- The upper half of a robot's elbow: it houses the joint's drive and hangs from the upper arm. It stays visible.
- Datum: the elbow axis and the arm's middle plane.
- The drive is a stack along the axis, 60 mm across, from 37 mm on one side to 36 mm on the other. It is clamped to a ring between 23 and 29 mm, with a 48 mm pilot and six M3 screws on a 54 mm circle.
- The forearm's cheeks turn outside, 36.3 mm from the middle. A shell above leaves a 65.6 mm round opening.
- The upper arm ends in two legs, 20 mm wide front to back, with inner faces 35 mm apart. Each has M5 holes 83 and 99 mm above the axis.
- The shell's M2.5 screws come in from both sides at height 45, 26.5 mm out, 6 mm before and behind the middle.
- Two leads, 3 and 1.6 mm thick, come down on the far side into the drive.
- Torque: 20 N m, peak 37. 100 a year.

Drive housing and arm link are one piece here, which saves a joint between them. It is milled from 7075-T6 from both sides, tumbled and anodised, as it shows.

The barrel is 65 mm across and 65 mm wide, which leaves 0.3 mm to the shell and 3.8 mm to each cheek. Bores of 61 mm from both ends clear the drive and leave a 2 mm wall. Between them stands the 6 mm ring with its 48 mm pilot and six 3.4 mm holes.

Upward the barrel runs into a neck 20 mm thick. Up to 55 mm it is 53 mm wide and carries the shell's M2.5 threads. Above that it narrows to 35 mm and slides between the arm's legs, where two M5 threads on each side, 11 mm deep, take the screws. At 37 N m the narrow part sees 37,000 / 2,333, about 16 MPa.

The four screws hold the neck by friction alone, each 8 mm from the middle of their pattern. At class 8.8, with 7,000 N each and a friction of 0.15, they would grip 4 x 7,000 x 0.15 x 8 = 33,600 N mm, about 34 N m, and slip at the peak of 37. So they are class 12.9, tightened to 10 N m: with 12,000 N each they grip 4 x 12,000 x 0.15 x 8 = 57,600 N mm, about 58 N m.

A groove 6.6 mm wide down one side leads both leads, lying side by side, into the drive.

The model, in FreeCAD:

```python
"""Elbow barrel."""

import math
import FreeCAD as App
import Part
from FreeCAD import Vector

X = Vector(1, 0, 0)
Y = Vector(0, 1, 0)


def around(d, count, start=0):
    """Points on a bolt circle."""
    angles = [math.radians(start + 360 * k / count) for k in range(count)]
    return [(d / 2 * math.cos(a), d / 2 * math.sin(a)) for a in angles]


DRIVE_D = 60  # outside
BOLTS = (3, 6, 54)  # thread, count, circle of the screws through the stack
PILOT = 48
CUP = 6  # length of the cup, and of the link's ring round it
BEARING = 8  # thickness of the output bearing
CABLE_SLOT = 3.3  # half width of the slots in which harness and camera lead lie side by side
BARREL_D = 65
CARRIER_LEG = (17.5, 29.5)
CARRIER_HALF = 10
CARRIER_BOLTS = ((0, 83), (0, 99))
BARREL_HALF, BARREL_PAD, BARREL_TOP = 32.5, (26.5, 55), 105
ELBOW_X = 37
SHELL_SCREW = 2.5
SHELL_PAIR = 6
SHELL_FIXING = (BARREL_PAD[0], 45)  # x of the metal, and height
PITCH = {2: 0.4, 2.5: 0.45, 3: 0.5, 4: 0.7, 5: 0.8, 6: 1, 8: 1.25, 10: 1.5, 12: 1.75}  # metric coarse threads
CLEAR = {2: 2.4, 2.5: 2.9, 3: 3.4, 4: 4.5, 5: 5.5, 6: 6.6, 8: 9, 10: 11}
FAR = 600  # beyond any piece


def drill(point, way, d, depth):
    """A hole from a face that looks along way."""
    return Part.makeCylinder(d / 2, depth, point, way * -1)


def tap(point, way, d, depth):
    """A tapped hole; the core of a blind one runs on for three pitches."""
    core_d = round(d - PITCH[d] + 0.01, 1)
    return drill(point, way, d, depth).fuse(drill(point, way, core_d, depth + 3 * PITCH[d]))


def lead_in(point, way, d, size=0.4):
    """The chamfer at the mouth of a bore."""
    return Part.makeCone(d / 2 + size, d / 2 - size, 2 * size, point, way * -1)


def block(x, y, z):
    """A box between limits."""
    return Part.makeBox(abs(x[1] - x[0]), abs(y[1] - y[0]), abs(z[1] - z[0]), Vector(min(x), min(y), min(z)))


def disc_across_x(x, d):
    """A cylinder on the x axis between two limits."""
    disc = Part.makeCylinder(d / 2, x[1] - x[0])
    disc.Placement = App.Placement(Vector(x[0], 0, 0), App.Rotation(Y, 90))
    return disc


def mirrored(points):
    """A whole outline from its right half."""
    return [*points, *((-u, v) for u, v in points[::-1])]


(pad, pad_top), core = BARREL_PAD, CARRIER_LEG[0]
rib = (ELBOW_X - BEARING - CUP, ELBOW_X - BEARING)

outline = mirrored([(CARRIER_HALF + 12, 22), (CARRIER_HALF, 33), (CARRIER_HALF, BARREL_TOP)])
corners = [Vector(-pad, y, z) for y, z in outline]
barrel = Part.Face(Part.makePolygon(corners + corners[:1])).extrude(X * (2 * pad))
barrel = barrel.makeFillet(7, [e for e in barrel.Edges if abs(e.CenterOfMass.z - 33) < 0.01])
for side in (1, -1):
    barrel = barrel.cut(block((side * core, side * FAR), (-FAR, FAR), (pad_top, FAR)))
    for y, z in CARRIER_BOLTS:
        # for screws of class 12.9, tightened to 10 N m: they hold by friction alone
        barrel = barrel.cut(tap(Vector(side * core, y, z), X * side, 5, 11))

barrel = barrel.fuse(disc_across_x((-BARREL_HALF, BARREL_HALF), BARREL_D)).removeSplitter()
barrel = barrel.cut(disc_across_x((-FAR, rib[0]), DRIVE_D + 1))
barrel = barrel.cut(disc_across_x((rib[1], FAR), DRIVE_D + 1))

# what a link's ring has for a drive: the pilot bore and the screw holes
back, front = Vector(rib[0], 0, 0), Vector(rib[1], 0, 0)
barrel = barrel.cut(drill(back, X * -1, PILOT, CUP))
barrel = barrel.cut(lead_in(back, X * -1, PILOT))
barrel = barrel.cut(lead_in(front, X, PILOT))
for z, y in around(BOLTS[2], BOLTS[1]):
    barrel = barrel.cut(drill(back + Vector(0, y, z), X * -1, CLEAR[BOLTS[0]], CUP))

barrel = barrel.cut(block((-FAR, -core), (-CABLE_SLOT, CABLE_SLOT), (20, FAR)))  # the cable's groove

x, z = SHELL_FIXING
for side in (1, -1):
    for y in (SHELL_PAIR, -SHELL_PAIR):
        barrel = barrel.cut(tap(Vector(side * x, y, z), X * side, SHELL_SCREW, 4.5))

result = barrel.removeSplitter()
Part.show(result)
```
